A robotic mower's cutting deck hangs on a swinging link, and a vertical push rod sets its height. Design the piece that connects the two. The rod is stainless steel, 12 mm in diameter, with a fixed 20 mm washer at its lower end. The link brings two round nylon pegs, 6 mm in diameter, from opposite sides; their ends stay 8.4 mm from the rod's axis, and they wander 3 mm fore and aft as the link swings. They press down with up to 700 N together. When the deck meets a bump, the pegs must be able to lift the piece up to 23 mm along the rod, and it must slide back by the deck's weight. It works ungreased among wet grass clippings, and 30,000 are needed a year.

The piece has to hold pegs that slide sideways and run freely on a wet rod, without grease. Acetal slides well on both steel and nylon and hardly swells in water.

A spool shape does it. The groove between its flanges is 6.2 mm high for the 6 mm pegs and open all round, so they can wander fore and aft. The core is 16 mm across and leaves 0.4 mm to each peg's end. The bore of 12.2 mm slides on the rod.

The flanges are 26 mm across and 2 mm thick. Each peg rests on about 4.5 mm of flange, and the washer supports the inner part of that from below. Both ends are alike, so it can't be fitted upside down.

It is injection moulded in a tool that parts through its axis, because the groove can't be pulled lengthwise. A slide forms the bore, and the flanges taper by 1°.

The model, in build123d:

```python
"""Lift shoe."""

import math
from build123d import *

DRAFT = 1
PEG_D = 6
SHOE_D, SHOE_CORE, SHOE_FLANGE, SHOE_GROOVE = 26, 16, 2, PEG_D + 0.2  # the shoe rests on the washer at the rod's end, and slides up the rod when a bump lifts the deck
SHOE_HEIGHT = SHOE_GROOVE + 2 * SHOE_FLANGE
ROD_D = 12


def lean(height, degrees=DRAFT):
    return abs(height) * math.tan(math.radians(degrees))


bore, core, rim, draft = (ROD_D + 0.2) / 2, SHOE_CORE / 2, SHOE_D / 2, lean((SHOE_D - SHOE_CORE) / 2)
half = [(bore, 0), (core, 0), (rim, draft), (rim, SHOE_FLANGE - draft), (core, SHOE_FLANGE)]
with BuildPart() as shoe:
    with BuildSketch(Plane.XZ):
        Polygon(*half, *((r, SHOE_HEIGHT - z) for r, z in reversed(half)), align=None)
    revolve(axis=Axis.Z)

result = shoe.part
```
